This screw presses a steriliser's lid shut and lifts it again. Heights are from its foot, with the lid shut. The foot turns on a 30 mm bronze pad in a 31 mm cup. A plate from 7 to 10 mm, with a 21.4 mm slot, slides in from the side, so that the lid hangs on the screw. A lock disc from 14 to 17 mm must turn with it; its hole is 25.2 mm square, with corners rounded to a 30.2 mm circle. A bronze nut, Tr24 × 3 with a 21 mm core, lies from 36 to 81 mm, and must stop the screw after 15 mm of lift. Disc and nut go on from above. The handwheel's hub, bore 15 mm with a 5 mm keyway, lies from 111 to 137 mm. Thrust is 19 kN at work and 51 kN in test, without yielding; torque reaches 15 N m. Condensate is about. 600 a year.

Lock disc, nut and wheel go on from above, so the spindle steps down from foot to top: 30 mm at the collar, 24 at the thread, 18 above it to pass the nut's 21 mm core, and 15 in the wheel. It is turned from 303 stainless, which cuts well and resists condensate; flats and keyseat are milled.

The collar is 6.8 mm high, with a 21 mm neck above it for the slotted plate. That leaves 0.2 mm of play, so the foot turns freely and still lifts the lid.

From 14 to 21 mm the round is milled to a 25 mm square for the lock disc, with a circlip groove above the disc. The square's upper end, at 21 mm, is the shoulder that meets the nut after 15 mm.

A relief of 20.4 mm ends the thread. It carries 51 000 / 327 = 156 MPa in test. The foot's flat face, 20 mm across inside its chamfer, is smaller still: 51 000 / 314 = 162 MPa. Both are below 303's yield of about 190. The top has a keyseat and an M5 thread, and ends 0.5 mm inside the hub, so a screw and washer clamp the wheel.

CAD program (build123d, mm):

```python
"""Spindle."""

from math import radians, tan
from build123d import *

BEAM_UNDER = 872
LEAD, TURNS = 3, 5  # spindle Tr24 x 3
LIFT = LEAD * TURNS
LID_BOSS_Z = 838
CUP_H = 10
PAD_T = 3
COLLAR_R = 15
NECK_R = 10.5
SPINDLE_Z = LID_BOSS_Z - CUP_H + PAD_T
WHEEL_Z = 942
SEAT_D = 15
KEY_W = 5
KEY_L = 20
KEY_Z = 123
KEYSEAT = 4.5
DISC_Z = 14
DISC_T = 3
DISC_FLATS = 25
CLIP_R, CLIP_W = 14.3, 1.6  # DIN 471 groove for a 30 shaft
X = Vector(1, 0, 0)
Z = Vector(0, 0, 1)
LOW = (Align.CENTER, Align.CENTER, Align.MIN)


def at(point, z_dir=Z, x_dir=None):
    return Plane(origin=Vector(point), x_dir=x_dir, z_dir=z_dir).location


def turned(profile):
    """An outline of (radius, z), revolved."""
    with BuildPart() as part:
        with BuildSketch(Plane.XZ):
            Polygon(*profile, align=None)
        revolve(axis=Axis.Z)
    return part.part


def holes(places, d, depth=None, way=Z):
    """Drills the piece in hand from points on a face that looks along way."""
    with Locations(*[at(p, way) for p in places]):
        Cylinder(d / 2, 2 * (depth or 4), mode=Mode.SUBTRACT)


THREAD_D, THREAD_TIP, THREAD_DEPTH = 24, 1.1, 1.75  # Tr24 x 3 to ISO 2904: width of the groove's floor, depth
RELIEF_R, RELIEF_END = 10.2, 27
RUN_OUT = THREAD_D / 2 - RELIEF_R  # the thread ends in a 45 degree chamfer to below its root
NUT_FLANGE = 5
SHOULDER_Z = BEAM_UNDER - NUT_FLANGE - LIFT - SPINDLE_Z  # meets the nut when the lid is up
SPINDLE_FOOT = [(0, 0), (10, 0), (COLLAR_R, 1), (COLLAR_R, 6.8), (NECK_R, 6.8), (NECK_R, 11), (COLLAR_R, 11)]
CLIP_GROOVE = [(r, DISC_Z + DISC_T + z) for r, z in ((COLLAR_R, 0), (CLIP_R, 0), (CLIP_R, CLIP_W), (COLLAR_R, CLIP_W))]
SPINDLE_SCREW = [(COLLAR_R, SHOULDER_Z), (RELIEF_R, SHOULDER_Z), (RELIEF_R, RELIEF_END), (THREAD_D / 2, RELIEF_END + RUN_OUT), (THREAD_D / 2, 81), (9, 84)]
SPINDLE_SEAT = [(9, WHEEL_Z - SPINDLE_Z), (SEAT_D / 2 - 0.01, WHEEL_Z - SPINDLE_Z), (SEAT_D / 2 - 0.01, 136), (7, 136.5), (0, 136.5)]
SPINDLE_END = (0, *SPINDLE_SEAT[-1])


def cut_helix(floor, outward, start, turns):
    """Cuts the piece in hand with a trapezoidal groove that opens outward (1) or inward (-1) from the radius floor."""
    deep = THREAD_DEPTH + 0.5
    side = [(floor, THREAD_TIP / 2), (floor + outward * deep, THREAD_TIP / 2 + deep * tan(radians(15)))]
    section = Face(Wire.make_polygon([(r, 0, -z) for r, z in side] + [(r, 0, z) for r, z in side[::-1]]))
    groove = Solid.sweep(section, Edge.make_helix(LEAD, LEAD, floor), is_frenet=True)
    for k in range(turns):
        add(Pos(0, 0, start + k * LEAD) * groove, mode=Mode.SUBTRACT)


with BuildPart() as spindle:
    add(Rot(0, 0, 90) * turned(SPINDLE_FOOT + CLIP_GROOVE + SPINDLE_SCREW + SPINDLE_SEAT))
    cut_helix(THREAD_D / 2 - THREAD_DEPTH, 1, 8 * LEAD, 20)
    with Locations((0, 0, DISC_Z)), PolarLocations((DISC_FLATS + COLLAR_R) / 2, 4):  # a square for the lock disc
        Box(COLLAR_R, 2 * COLLAR_R, SHOULDER_Z - DISC_Z, align=LOW, mode=Mode.SUBTRACT)
    holes([SPINDLE_END], 5, 12)
    holes([SPINDLE_END], 4.2, 16)
    with BuildSketch(Plane((KEYSEAT, 0, KEY_Z), Z, X)):
        SlotOverall(KEY_L, KEY_W)  # DIN 6885 keyseat
    extrude(amount=KEY_W, mode=Mode.SUBTRACT)

result = spindle.part
```
